Each driven wheel of a robotic lawn mower has its own shaft, carried outside the gearbox. This part holds that shaft. Distances run outward from the steel plate that carries the gearbox, on the shaft's axis, y up.

- Plate: 4.5 mm holes at x ±29, y -10 and 12; 4.1 mm locating holes at x ±29, y 1. Four screw heads stand 2.2 mm proud within a 40 mm circle.
- The shaft arrives with its bearings pressed on and enters from the plate's side: 30 x 7 at 6.5 to 13.5 mm, 28 x 8 at 26.5 to 34.5.
- A 22 x 7 shaft seal follows outside them.
- A rubber collar, bore 35.2 mm, starts at 20.8 mm and must not be pushed inward.
- From 40 mm on, the part stands in a 32 mm wide slot.
- Load: 350 N across the shaft, 96.5 mm out.
- Rain and wet grass; 20,000 a year.

The two bearings must lie in line, close to the plate, with the wheel's load far outside them. I mould the housing in PBT-GF30, which takes up little water and so keeps its seats to size. Moulded seats would taper with the draft, so they are moulded with stock and bored in one set-up to 30.02 and 28.02 mm.

The smaller bearing passes through the larger seat to its shoulder. A circlip in a 31.4 mm groove behind the larger one keeps both in.

The load bends the barrel most at that groove: 350 x 90 mm over about 2,100 mm³ is 15 MPa.

Outside, the barrel is 36 mm for the collar, with six ribs behind it, and the nose narrows to 30 for the slot. The 70 x 36 mm flange takes the four screws. Two 4 mm pips line it up with the plate, and a recess clears the gearbox's screw heads.

CAD program (CadQuery, mm):

```python
"""Bearing housing. Z runs outward along the shaft and Y is up; z = 0 is the gearbox's face, so the plate's outer face, from which the brief measures, lies at z = 2.5.
With stock, as it is moulded: its two bearing seats are then bored, and the groove is cut."""

import math
import cadquery as cq

DRAFT = 0.6
GEAR_FACE = 150
BRACKET_T = 2.5
HOUSING_HOLES = [(x, z) for x in (-29, 29) for z in (-10, 12)]
PIPS, PIP_D, PIP_L = [(-29, 1), (29, 1)], 4, 2.2  # they line the housing up with the gearbox
HOUSING_FLANGE, BARREL_D, NOSE_D = 4, 36, 30
BEARING_Y, BEARING_OD, BEARING_W = 179, 28, 8  # 6001-2RS
BACK_BEARING_Y = 159
BACK_BEARING_OD = 30
BACK_BEARING_W = 7
BEARING_PLAY, BEARING_FLOAT = 0.02, 0.5  # H7: the outer rings slide in, and lie between a shoulder and the circlip
CIRCLIP_GROOVE = 31.4
CIRCLIP_SLOT = 1.3
LIP_SEAL_Y, LIP_SEAL_OD, LIP_SEAL_W = 188, 22, 7  # DIN 3760
SLOT_R, COLLAR_FLANGE = 23, 2
RECESS_HALF = 175.3


def lean(height, angle=DRAFT):
    return abs(height) * math.tan(math.radians(angle))


def oblong(length, width, r):
    return cq.Sketch().rect(length, width).vertices().fillet(r)


def turned(points):
    """A solid of revolution about Z, from its (radius, z) outline."""
    return cq.Workplane("XZ").polyline(points).close().revolve(360, (0, 0, 0), (0, 1, 0))


stock = 0.0

foot, seat, back, lip, wall = BRACKET_T, BEARING_Y - GEAR_FACE, BACK_BEARING_Y - GEAR_FACE, LIP_SEAL_Y - GEAR_FACE, RECESS_HALF - GEAR_FACE
bore, back_bore, barrel, end = (BEARING_OD + BEARING_PLAY) / 2, (BACK_BEARING_OD + BEARING_PLAY) / 2, BARREL_D / 2, lip + LIP_SEAL_W
mouth, back_end = foot + 2.8, back + BACK_BEARING_W + BEARING_FLOAT

more = lean(HOUSING_FLANGE, 1)
housing = (
    cq.Workplane("XY", origin=(0, 1, foot))
    .placeSketch(
        oblong(70 + 2 * more, 36 + 2 * more, 6 + more),
        oblong(70, 36, 6).moved(cq.Location(cq.Vector(0, 0, HOUSING_FLANGE))),
    )
    .loft(ruled=True)
)
housing = housing.union(turned([
    (0, foot), (23.6, foot), (23.4, foot + 6), (barrel + 0.2, foot + 6), (barrel - 0.12, lip + 1.5),
    (NOSE_D / 2 + 0.1, lip + 2.5), (NOSE_D / 2, end), (0, end),
]))

rib_root, rib_end = foot + 5, wall - COLLAR_FLANGE
rib_in, rib_out = barrel - 1, SLOT_R - 0.5
more = lean(rib_end - rib_root)
rib = (
    cq.Workplane("XY", origin=((rib_in + rib_out) / 2, 0, rib_root))
    .rect(rib_out - rib_in + 2 * more, 2 + 2 * more)
    .workplane(offset=rib_end - rib_root)
    .rect(rib_out - rib_in, 2)
    .loft(ruled=True)
)
for a in range(30, 360, 60):  # they back the rubber collar
    housing = housing.union(rib.rotate((0, 0, 0), (0, 0, 1), a))

for x, y in PIPS:
    pip = cq.Workplane("XY", origin=(x, y, foot - PIP_L)).circle(PIP_D / 2).extrude(PIP_L + 1)
    housing = housing.union(pip.faces("<Z").edges().chamfer(0.5))

housing = housing.cut(turned([
    (0, foot), (20.5, foot), (20.4, mouth), (back_bore + 0.5, mouth), (back_bore - stock, mouth + 0.5 + stock), (back_bore - stock * 1.5, back_end), (bore + 0.45, back_end),
    (bore + 0.3, seat - 0.6), (bore - stock, seat + stock * 2), (bore - stock * 1.3, seat + BEARING_W),
    (LIP_SEAL_OD / 2 - 1, seat + BEARING_W), (LIP_SEAL_OD / 2 - 1, lip), (LIP_SEAL_OD / 2, lip), (LIP_SEAL_OD / 2, end - 0.6), (LIP_SEAL_OD / 2 + 0.4, end), (0, end),
]))
if not stock:
    housing = housing.cut(cq.Workplane("XY", origin=(0, 0, back)).circle(CIRCLIP_GROOVE / 2).extrude(-CIRCLIP_SLOT))
housing = housing.cut(
    cq.Workplane("XY", origin=(0, 0, foot)).pushPoints(HOUSING_HOLES).circle(4.4 / 2).extrude(HOUSING_FLANGE)
)

result = housing
```
